- Middle shaft of a two-stage spur reduction between a valve actuator's motor and its worm. Distances are along the shaft from the motor's mounting face.
- Input: a steel wheel fixed to this shaft, from 24.5 to 34.5 mm, with a 10 mm bore and a 3 mm keyway.
- Output: it drives a wheel of 63 teeth, module 0.8, 20° pressure angle, at 10 to 20 mm. The axes are 32 mm apart.
- Bearings: two flanged bushes of 6 mm bore. One runs from 1 to 5 mm, the other from 34.8 to 38.8 mm, with their flanges facing each other.
- The motor's body lies behind the first bush, at 0.
- Carries 0.305 N m × 63/17 = 1.13 N m at 337 rpm, both ways.
- Greased and enclosed. The yearly number is 3,000.

Shaft and pinion are one piece. A separate 17-tooth pinion has a root of only 11.6 mm, which leaves little metal round a bore and keyway.

- **Teeth:** 17, from 5.2 to 24.5 mm. They pass both sides of the driven wheel, and their end is the shoulder for the input wheel. The load is 1.13 N m / 6.8 mm = 166 N.
- **Wheel seat:** 9.98 mm diameter, with a seat for a 3 x 3 x 8 mm key. The key carries 1.13 N m / 5 mm = 226 N.
- **Journals:** 5.97 mm in the 6 mm bushes. The first ends 1 mm short of the motor. Between the flanges the shaft and its wheel have 0.5 mm of end float, so closing the cover cannot clamp them.

Every diameter steps down outwards from the teeth, so the wheel slides on from one end. It is 42CrMo4, turned from bar, hobbed, then nitrided against wear of the teeth.

The model, in FreeCAD:

```python
"""Idler pinion, along Z; the motor's mounting face is at z = 65."""

import FreeCAD as App
import Part
from FreeCAD import Vector
from math import acos, cos, degrees, pi, radians, sin, tan

X, Z = Vector(1, 0, 0), Vector(0, 0, 1)


def polar(r, angle):
    return Vector(r * cos(radians(angle)), r * sin(radians(angle)), 0)


def steps(start, *lands, edge=0.5):
    """(radius, height) points of a shaft with chamfered ends, from lands of (diameter, end)."""
    starts = [start] + [land[1] for land in lands]
    (r0, z0), *middle, (r1, z1) = [(d / 2, z) for (d, end), begin in zip(lands, starts) for z in (begin, end)]
    return [(0, z0), (r0 - edge, z0), (r0, z0 + edge), *middle, (r1, z1 - edge), (r1 - edge, z1), (0, z1)]


SPUR_M = 0.8
PINION_N = 17
SPUR_W = 10
PINION_X = 70.2
FAST_X = 89.5
KEY_W = 3
KEY_L = 8
KEY_FLOOR = 3.2
IDLER_PINION = steps(66, (5.97, PINION_X), (9.98, FAST_X + SPUR_W), (5.97, 103.5))


def turn(profile):
    """Revolves (radius, height) points about the Z axis."""
    points = [Vector(r, 0, z) for r, z in profile]
    section = Part.Face(Part.makePolygon(points + points[:1]))
    return section.revolve(Vector(0, 0, 0), Z, 360)


def teeth(module, count, backlash, tip=1, root=1.25):
    """Section of a 20 degree involute gear, with a tooth on +x."""
    r, pressure = module * count / 2, radians(20)
    base, low, high = r * cos(pressure), r - root * module, r + tip * module

    def involute(radius):
        a = acos(min(base / radius, 1))
        return tan(a) - a

    def half(radius):
        return degrees(pi / 2 / count - backlash / 2 / r + involute(r) - involute(radius))

    def line(start, end):
        return Part.LineSegment(start, end).toShape()

    def arc(radius, start, end):
        return Part.Arc(polar(radius, start), polar(radius, (start + end) / 2), polar(radius, end)).toShape()

    def spline(way):
        curve = Part.BSplineCurve()
        curve.interpolate([polar(f, way * half(f)) for f in flank])
        return curve.toShape()

    flank = [max(base, low) + (high - max(base, low)) * (k / 4) ** 1.5 for k in range(5)]
    tooth = [spline(-1), arc(high, -half(high), half(high)), spline(1)]
    if base > low:
        rise = line(polar(low, -half(low)), polar(base, -half(low)))
        fall = line(polar(base, half(low)), polar(low, half(low)))
        tooth = [rise, *tooth, fall]
    tooth.append(arc(low, half(low), 360 / count - half(low)))
    edges = [edge.rotated(Vector(0, 0, 0), Z, 360 * k / count) for k in range(count) for edge in tooth]
    return Part.Face(Part.Wire(edges))


def pinion_teeth(start, end):
    section = teeth(SPUR_M, PINION_N, 0.08).translated(Vector(0, 0, start))
    return section.extrude(Z * (end - start))


def keyseat(z):
    r, c = KEY_W / 2, (KEY_L - KEY_W) / 2

    def at(y, height):
        return Vector(KEY_FLOOR, y, z + height)

    seat = Part.Wire([
        Part.LineSegment(at(r, -c), at(r, c)).toShape(),
        Part.Arc(at(r, c), at(0, c + r), at(-r, c)).toShape(),
        Part.LineSegment(at(-r, c), at(-r, -c)).toShape(),
        Part.Arc(at(-r, -c), at(0, -c - r), at(r, -c)).toShape(),
    ])
    return Part.Face(seat).extrude(X * KEY_W)


pinion = turn(IDLER_PINION)
pinion = pinion.fuse(pinion_teeth(PINION_X, FAST_X)).removeSplitter()
pinion = pinion.cut(keyseat(FAST_X + SPUR_W / 2))

result = pinion
Part.show(result)
```
